A guide bar beside the station shows where the pallet goes, and I need the piece that fixes its ends. The bar is a steel tube, 31.75 wide and 63.5 high with a 3.18 wall, running between two cross members. Datum: the bar's outer face, at mid-height.

Each cross member has two M8 threaded inserts facing the bar's end, 57 in from the datum face, 18 above and 18 below. The pallet slides along the outer face, so nothing may stand proud there. Pallets pushed by hand press with about 300 N at the bar's middle, half of it to each end. A bar bent by a truck gets replaced, so the screws must be reachable with the bar in place. Two bars a station make 800 pieces a year.

A flat plate welded across the tube's end is enough for 150 N. It is laser cut from 4.76 S235, the same kind of steel as the bar, and needs no further machining.

The plate is 70 x 63.5. It is flush with the bar's outer face, top and bottom, so the pallet meets no edge, and extends only inward. The two holes lie 57 in and 36 apart. An M8 cap head there leaves 18.7 to the tube's inner side, room for a hexagon key beside the bar. Beyond the holes' centres 13 of plate remains, which carries the whole screw head.

The holes are 9 across, so the screws still find their inserts when the welded bar is slightly off. Corners are R3. The plate is symmetrical about mid-height, so one part fits all four ends.

The part in build123d (millimetres):

```python
"""Guide bar plate."""

from math import radians, tan
from build123d import *

PLATE = 4.76
EDGE_BREAK = 0.4  # on cut edges that a hand meets
FRONT_CROSS_L = 820
GUIDE_Y = FRONT_CROSS_L / 2
GUIDE_H = 63.5
GUIDE_PLATE_W, GUIDE_SCREW_Y, GUIDE_SCREW_PITCH = 70, GUIDE_Y - 57, 36
CLEAR = {3: 3.4, 4: 4.5, 5: 5.5, 6: 6.6, 8: 9, 10: 11, 12: 13.5, 14: 15.5, 16: 17.5, 20: 22}
UP = (0, 0, 1)


def revolved(profile, at=Plane.XY):
    """The solid that an (r, z) outline sweeps about the z axis of a plane."""
    return at * Solid.revolve(Face(Wire.make_polygon([(r, 0, z) for r, z in profile])), 360, Axis.Z)


def bores(holes):
    """The room that each hole takes, threads at their major diameter."""
    rooms = []
    for h in holes:
        r, mouth = h.d / 2, (h.tap or h.d) / 2
        side = [(h.sink / 2, -1), (h.sink / 2, 0), (mouth, h.sink / 2 - mouth)] if h.sink else [(mouth, -0.01)]
        if h.tap and h.blind:
            side += [(mouth, h.thread), (r, h.thread), (r, h.depth)]
        else:
            side += [(mouth, h.depth)]
        rooms.append(revolved([(0, side[0][1]), *side, (0, h.depth + h.blind * r * tan(radians(31)))], Plane(h.at, z_dir=h.along)))
    return rooms


def plate(outline, thickness, holes=(), edges=()):
    """A flat piece on z = 0, then drilled. edges: the faces, UP and DOWN, whose outer edge is broken."""
    with BuildPart() as piece:
        extrude(outline, thickness, dir=UP)
        for side in edges:
            chamfer(piece.faces().sort_by(Axis((0, 0, 0), side))[-1].outer_wire().edges(), EDGE_BREAK)
        if holes:
            add(bores(holes), mode=Mode.SUBTRACT)
    return piece.part


def outline(w, h, corner=0, centre=(0, 0), rounds=(), windows=(), slots=()):
    """A flat rectangle with round holes (x, y, d), windows (x, y, w, h, r) and slots (x, y, length, width, angle)."""
    with BuildSketch() as flat:
        with Locations(centre):
            RectangleRounded(w, h, corner) if corner else Rectangle(w, h)
        if rounds or windows or slots:
            add(openings(rounds, windows, slots), mode=Mode.SUBTRACT)
    return flat.sketch


def openings(rounds=(), windows=(), slots=()):
    with BuildSketch() as cuts:
        for x, y, d in rounds:
            with Locations((x, y)):
                Circle(d / 2)
        for x, y, w, h, r in windows:
            with Locations((x, y)):
                RectangleRounded(w, h, r) if r else Rectangle(w, h)
        for x, y, length, width, angle in slots:
            with Locations((x, y)):
                SlotOverall(length, width, angle)
    return cuts.sketch


def guide_plate_outline():
    return outline(GUIDE_PLATE_W, GUIDE_H, 3, (GUIDE_PLATE_W / 2, 0), [(GUIDE_Y - GUIDE_SCREW_Y, k * GUIDE_SCREW_PITCH / 2, CLEAR[8]) for k in (-1, 1)])


result = plate(guide_plate_outline(), PLATE)
```
